A toy robot has ball-shaped shoulders, each with a round green window that should glitter in room light; there is no lamp behind it. The ball's outer radius is 20 mm and its inner radius 18 mm. It has a straight 25.9 mm opening on the window's axis, and it splits into two halves through that axis. Inside, each half has a rib 4 mm wide, starting 9 mm from the axis, whose top lies 9.7 mm from the ball's centre. The window may stand up to 0.5 mm above the ball, has to survive knocks and drops, and mustn't come out in a child's hand. Make it for 60,000 pieces a year.

The ball closes round the window, so the window can be trapped and needs neither glue nor clips. A flange 28 mm across and 1.2 mm thick starts 9.9 mm from the ball's centre. It is wider than the opening, its outer corner just clears the ball's inner face, and the two ribs stand 0.2 mm behind it.

The material is green polycarbonate, moulded, because it is clear and takes knocks. The dome has a radius of 20.3 mm, 0.3 mm above the ball, and is hollow with a 1.7 mm wall.

With no lamp, the glitter must come from the surface. Conical dimples 0.65 mm deep cover it at 2.1 mm pitch and leave just over 1 mm of wall under each. They are formed in the cavity and point along the pull, so the part needs no slides.

The part in FreeCAD (millimetres):

```python
"""Lens."""

from math import radians, sqrt, tan

import FreeCAD as App
import Part
from FreeCAD import Vector

BALL_R = 20
LENS_D = 25.6
LENS_SEAT = 9.9  # from the middle of the ball


def post(d, h0, h1, draft=0.6):
    """A round post or hole of diameter d at h0, narrowing toward h1 by the draft."""
    return Part.makeCone(d / 2, d / 2 - (h1 - h0) * tan(radians(draft)), h1 - h0, Vector(0, 0, h0))


def globe(r):
    """A ball about the origin with its seam toward +y."""
    return Part.makeSphere(r).rotated(Vector(0, 0, 0), Vector(0, 0, 1), 90)


r, dome = LENS_D / 2, BALL_R + 0.3

lens = globe(dome).common(post(LENS_D, LENS_SEAT, 22))
flange = Part.makeCylinder((LENS_D + 2.4) / 2, 1.2, Vector(0, 0, LENS_SEAT))
lens = lens.fuse(flange).removeSplitter()
lens = lens.cut(globe(dome - 1.7).common(post(LENS_D - 3.2, LENS_SEAT - 1, 22)))

# Dimples on a honeycomb of 15 x 15 cells, 2.1 across flats, every other column half a cell higher
pitch = 2 * 1.05
dimples = []
for i in range(15):
    for j in range(15):
        p = Vector((i - 7) * pitch * sqrt(3) / 2, (j - (6.75 if i % 2 else 7.25)) * pitch, 0)
        if p.Length < r - 1.2:
            dimples.append(p)

# A conical tip that goes on as a cylinder, clear of the dome
cutter = Part.makeCone(0, 1, 0.95).fuse(Part.makeCylinder(1, 3, Vector(0, 0, 0.95)))
lens = lens.cut([cutter.translated(Vector(p.x, p.y, sqrt(dome**2 - p.Length**2) - 0.65)) for p in dimples])

result = lens
Part.show(result)
```
